Needed: a four-way lever, 500,000 a year, for the output of a tiny servo in a model aircraft or small robot, so that a 0.7 mm pushrod wire can be hooked on in any of four directions at one throw between 5.5 and 7 mm. It fits a serrated stub with 24 teeth, 3.7 mm over 3.4 mm and 2 mm long, and is held by a 1.5 x 3.8 mm screw with a 2.7 mm head. The stub delivers up to 59 mN m either way, and the user may trim off arms that are in the way.

Four equal arms at right angles, each with one 0.8 mm hole at 6.3 mm, give the choice of direction. Any single arm must carry the whole stall: 59/6.3 = 9.4 N, bending it at the hub's edge with 34 N mm. An arm 3.3 mm wide and 1.2 mm thick sees about 16 MPa, which PA6 carries even in damp air and which does not depend on the other arms being there.

Fillets of 1 mm join neighbouring arms, so there is no sharp corner to start a crack. The hub is 5.3 mm across and 3.3 mm high: a 1.8 mm socket, 0.03 mm tight on the serrations, then a 0.6 mm floor under the screw and a 0.9 mm recess for its head. A cone at the socket's mouth helps it find the teeth. The piece is injection moulded from the tip of one arm.

The model, in FreeCAD:

```python
"""Cross horn."""

import FreeCAD as App
import Part
from FreeCAD import Vector
from math import cos, pi, radians, sin, sqrt, tan

DRAFT = 0.6  # degrees
EDGE_R = 0.3
SPLINE_D = 3.7
SPLINE_ROOT_D = 3.4
SPLINE_TEETH = 24
SPLINE_PRESS = 0.03  # the horns push on snugly
HORN_SOCKET_DEPTH = 1.8
HORN_FLOOR = 0.6  # under the screw's head
HORN_RECESS_D = 3
HORN_SCREW_CLEAR_D = 1.6
HORN_EDGE_R = 0.15
LINK_HOLE_D = 0.8
EJECTOR_R, EJECTOR_D, EJECTOR_MARK = 4.4, 1.8, 0.05  # round marks on two opposite arms
CROSS_HORN, CROSS_TIP_R, CROSS_HOLES = (5.3, 3.3, 1.2), 1.65, [6.3]
CROSS_FILLET = 1


def polar(r, angle, z=0):
    return Vector(r * cos(angle), r * sin(angle), z)


def spline(z, press=0):
    """The serration of the output, shared with the horns' sockets."""
    step = 2 * pi / SPLINE_TEETH
    tooth = [(SPLINE_ROOT_D, -0.4), (SPLINE_D, -0.12), (SPLINE_D, 0.12), (SPLINE_ROOT_D, 0.4)]
    points = [polar((d - press) / 2, (k + part) * step, z) for k in range(SPLINE_TEETH) for d, part in tooth]
    return Part.Face(Part.makePolygon(points + points[:1]))


def horn(arms, sizes, holes, count):
    """Arms on z = 0, the splined socket facing up."""
    hub_d, height, thick = sizes
    hub = Part.makeCone(hub_d / 2, hub_d / 2 - height * tan(radians(DRAFT)), height)
    part = arms.extrude(Vector(0, 0, thick)).fuse(hub).removeSplitter()
    part = part.makeFillet(HORN_EDGE_R, [e for e in part.Edges if e.CenterOfMass.z > height - 0.001])
    # Socket with its lead-in, recess and hole for the horn screw, link holes
    cuts = [
        spline(height - HORN_SOCKET_DEPTH, SPLINE_PRESS).extrude(Vector(0, 0, HORN_SOCKET_DEPTH)),
        Part.makeCone(SPLINE_ROOT_D / 2 - 0.1, SPLINE_D / 2 + 0.05, EDGE_R, Vector(0, 0, height - EDGE_R)),
        Part.makeCylinder(HORN_RECESS_D / 2, height - HORN_SOCKET_DEPTH - HORN_FLOOR),
        Part.makeCylinder(HORN_SCREW_CLEAR_D / 2, height),
    ]
    for r in holes:
        for k in range(count):
            cuts.append(Part.makeCylinder(LINK_HOLE_D / 2, height, polar(r, 2 * pi * k / count)))
    if count > 1:
        for angle in (0, pi):
            cuts.append(Part.makeCylinder(EJECTOR_D / 2, EJECTOR_MARK, polar(EJECTOR_R, angle, thick - EJECTOR_MARK)))
    for tool in cuts:
        part = part.cut(tool)
    return part.removeSplitter()


# One arm and the fillet to the next, four times around
tip = CROSS_HOLES[-1]
corner = CROSS_TIP_R + CROSS_FILLET
middle = corner - CROSS_FILLET / sqrt(2)
arm = [
    Part.LineSegment(Vector(corner, -CROSS_TIP_R, 0), Vector(tip, -CROSS_TIP_R, 0)).toShape(),
    Part.Arc(Vector(tip, -CROSS_TIP_R, 0), Vector(tip + CROSS_TIP_R, 0, 0), Vector(tip, CROSS_TIP_R, 0)).toShape(),
    Part.LineSegment(Vector(tip, CROSS_TIP_R, 0), Vector(corner, CROSS_TIP_R, 0)).toShape(),
    Part.Arc(Vector(corner, CROSS_TIP_R, 0), Vector(middle, middle, 0), Vector(CROSS_TIP_R, corner, 0)).toShape(),
]
outline = [e.rotated(Vector(0, 0, 0), Vector(0, 0, 1), turn) for turn in (0, 90, 180, 270) for e in arm]
arms = Part.Face(Part.Wire(outline))

result = horn(arms, CROSS_HORN, CROSS_HOLES, 4)
Part.show(result)
```
